- A drone's foam hull stands on a sprung metal bow under its belly. This part, inside the hull, holds the bow and spreads its load into the foam.
- Datum: centre of this part's underside, which is also the top of the bow.
- The bow's flat is 68 long across the aircraft and 36 wide. Three M3 screws come up through it at -24, 0 and 24.
- A bow foot stands 149 to the side. In a hard landing it takes 260 N upward, and nothing may yield.
- The hull's outer walls are 85 to each side. Its foam can be grooved to suit.
- A battery tray 96 wide lies 6 above the datum, with an 80 wide pack on it. One of the pack's straps, 20 wide and 1.2 thick, runs under the tray, straight over this part.
- 600 a year.

A flat plate in the floor would twist out of the foam, because the foot pushes far outside it. This part is a hoop instead: it runs across the belly, turns up through a radius of 32 and ends in arms 24 long inside both side walls.

The arms stand 155 apart. With 260 N at 149, the nearer one takes 260 x (149 + 77.5) / 155 = 380 N. At the edge of the bow's flat that makes 380 x 43.5 = 16.5 N m. A section 24 x 4 then sees about 260 MPa, so 7075-T6 with a yield of 500 is the choice.

It is laser-cut, rolled and anodised. At 4 thick it passes 2 under the tray, or 1.7 at the tray's edges, where the hoop has begun to rise. The strap lies over the flat and takes 1.2 of the 2, so 0.8 is to spare and the part can't be made much thicker. That leaves eight turns of thread for each M3 screw.

The model, in CadQuery:

```python
"""Bow bearer. One hoop from wall to wall, so that it bears the foot's lever itself; its nearer arm passes 380 N to the foam at 0.2 MPa."""

import cadquery as cq

BOW_T = 4
BOW_SCREWS, HOOP_WIDTH, HOOP_FLAT, HOOP_RADIUS, HOOP_ARM = (-24, 0, 24), 24, 43.5, 32, 24  # the bearer is a hoop of the bow's sheet that runs up both walls

part = (
    cq.Workplane("XZ")
    .moveTo(-HOOP_FLAT, 0)
    .lineTo(HOOP_FLAT, 0)
    .tangentArcPoint((HOOP_FLAT + HOOP_RADIUS + BOW_T, BOW_T + HOOP_RADIUS), relative=False)
    .line(0, HOOP_ARM)
    .line(-BOW_T, 0)
    .line(0, -HOOP_ARM)
    .tangentArcPoint((HOOP_FLAT, BOW_T), relative=False)
    .lineTo(-HOOP_FLAT, BOW_T)
    .tangentArcPoint((-HOOP_FLAT - HOOP_RADIUS, BOW_T + HOOP_RADIUS), relative=False)
    .line(0, HOOP_ARM)
    .line(-BOW_T, 0)
    .line(0, -HOOP_ARM)
    .tangentArcPoint((-HOOP_FLAT, 0), relative=False)
    .close()
    .extrude(HOOP_WIDTH / 2, both=True)
    .faces("<Z")
    .workplane(origin=(0, 0, 0))
    .pushPoints([(x, 0) for x in BOW_SCREWS])
    .hole(3)  # M3
)

result = part
```
